Current leaves a turning wire spool through a slip ring, which needs a fixed support behind the spool. Measure from the spool's axis; z is forward, in mm.

- Fixed posts, 8.5 across with M3 threads, stand at radius 26, at 180 and −30 degrees. They end at z −14 and protrude 2 from a plate whose face is z −12. That plate should be clamped down.
- The posts are printed, so their spacing varies by a few tenths.
- Slip ring: body 12.4, flange 24, flange face at z −20, three 2 mm screws on radius 9 at 50, 170 and 290 degrees.
- The spool's turning parts reach back to z −14 near the axis.
- A 7 × 18 sensor board, holes 13 apart, must face a ring magnet of 24 to 32 diameter whose rear face is z −10.4.
- The plug under the slip ring must stay visible and within reach.
- Load: only the drag of the leads.

A closed cover would hide the plug, so I make an open bridge: a 24 mm disc, 4 mm thick, with an arm to each post. It clears the turning parts by 2 mm. It is a PETG print on its outer face, with the feet and the sensor's seat growing upward.

Each foot fits over its post and presses on the plate, so the two screws also clamp that. Two round sockets would fight any error in the posts' spacing. One is therefore round and locates the bridge, and the other is 0.6 mm longer along the line of the posts and only stops it turning.

The screw hole in the slotted foot is a slot too, 3.4 wide and 4.0 long, along the line of the posts. In a round 3.4, its M3 screw could shift only 0.2 mm either way, where the socket allows 0.45. With the round socket's 0.15 of play, the bridge would take 0.35 mm of error, hardly more than the 0.3 of two round sockets. In the slot the screw can shift 0.5, so the bridge takes 0.15 + 0.45 = 0.6 mm; the screw's 5.5 mm head still covers the slot.

The sensor's seat is centred at radius 14, the middle of the magnet's ring. It rises to z −14.4, so a 1 mm board keeps 3 mm from the magnet, with room for its chips.

The model, in CadQuery:

```python
"""Slip ring holder. An open bridge behind the spool: the slip ring's rotor and the plug stay in view under it."""

import math
import cadquery as cq


def turned(point, angle, about=(0, 0)):
    """A point given in a frame that stands at 'about' and is turned by 'angle'."""
    c, s = math.cos(math.radians(angle)), math.sin(math.radians(angle))
    return (about[0] + point[0] * c - point[1] * s, about[1] + point[0] * s + point[1] * c)


def polar(radius, angle, about=(0, 0)):
    return turned((radius, 0), angle, about)


PLAY = 0.3  # on the diameter of the sockets and the slip ring's bore, and beyond the posts' ends
LEAD_IN = 0.4
M3_CLEAR = 3.4
PILOT_20 = 1.6
HALF_DEPTH = 12  # the plate's face is at z = -12
BOSS_D = 8.5
RING_D = 12.4
RING_FLANGE_D = 24
RING_SCREWS = [polar(9, a) for a in (50, 170, 290)]
ENCODER_OUTSIDE = 32
ENCODER_BORE = 24
ENCODER_ANGLE = 110
READER_SIZE = (7, 18)
READER_Z = -14.4
READER_HOLES = [(0, -6.5), (0, 6.5)]
READER_AT = polar((ENCODER_OUTSIDE + ENCODER_BORE) / 4, ENCODER_ANGLE)
HOLDER_BACK, HOLDER_T, HOLDER_FOOT_D, HOLDER_POST_Z = -20, 4, 12.5, -14
HOLDER_SCREWS = [polar(26, a) for a in (180, -30)]
HOLDER_SLOT = 0.6  # one foot's socket and screw hole are so much longer than wide, along the line of the posts


def level(z):
    return cq.Workplane("XY", origin=(0, 0, z))


def bore(d, depth, lead=LEAD_IN):
    """The room of a hole with a lead-in, from z = 0 down."""
    return (
        cq.Workplane("XZ")
        .polyline([(0, 0), (0, -depth), (d / 2, -depth), (d / 2, -lead), (d / 2 + lead, 0)])
        .close()
        .revolve(360, (0, 0), (0, 1))
    )


def reader_holes():
    return [turned(p, ENCODER_ANGLE, READER_AT) for p in READER_HOLES]


holder = level(HOLDER_BACK).circle(RING_FLANGE_D / 2).extrude(HOLDER_T)
for x, y in HOLDER_SCREWS:
    arm = (
        level(HOLDER_BACK)
        .center(x / 2, y / 2)
        .slot2D(math.hypot(x, y) + HOLDER_FOOT_D, HOLDER_FOOT_D, math.degrees(math.atan2(y, x)))
        .extrude(HOLDER_T)
    )
    holder = holder.union(arm)

# the encoder board's seat
seat = (
    level(HOLDER_BACK)
    .rect(READER_SIZE[0] + 1, READER_SIZE[1] + 1)
    .extrude(READER_Z - HOLDER_BACK)
    .edges("|Z")
    .fillet(1.5)
    .rotate((0, 0, 0), (0, 0, 1), ENCODER_ANGLE)
    .translate((*READER_AT, 0))
)
holder = holder.union(seat)

# the feet fit over the posts, and clamp the plate
for x, y in HOLDER_SCREWS:
    foot = (
        # the cylinder's seam faces the ring, clear of the arm's round end
        cq.Workplane(cq.Plane(origin=(x, y, HOLDER_BACK + HOLDER_T), xDir=(-x, -y, 0), normal=(0, 0, 1)))
        .circle(HOLDER_FOOT_D / 2)
        .extrude(-HALF_DEPTH - HOLDER_BACK - HOLDER_T)
    )
    holder = holder.union(foot)

# the round socket locates it, the slotted one only keeps it from turning
near, far = HOLDER_SCREWS
slot_angle = math.degrees(math.atan2(far[1] - near[1], far[0] - near[0]))
for d, end in ((BOSS_D + PLAY, HOLDER_POST_Z - PLAY), (M3_CLEAR, HOLDER_BACK)):  # the sockets, then the screws' holes
    holder = holder.cut(level(-HALF_DEPTH).center(*near).circle(d / 2).extrude(end + HALF_DEPTH))
    holder = holder.cut(
        level(-HALF_DEPTH).center(*far).slot2D(HOLDER_SLOT + d, d, slot_angle).extrude(end + HALF_DEPTH)
    )
rims = [edge for sole in holder.faces(">Z").vals() for wire in sole.innerWires() for edge in wire.Edges()]
holder = holder.newObject(rims).chamfer(LEAD_IN)

holder = holder.cut(
    bore(RING_D + PLAY, HOLDER_T, 0.3).rotate((0, 0, 0), (1, 0, 0), 180).translate((0, 0, HOLDER_BACK))
)
holder = holder.cut(
    level(HOLDER_BACK)
    .pushPoints(RING_SCREWS + reader_holes())
    .circle(PILOT_20 / 2)
    .extrude(-HALF_DEPTH - HOLDER_BACK)
)

result = holder
```
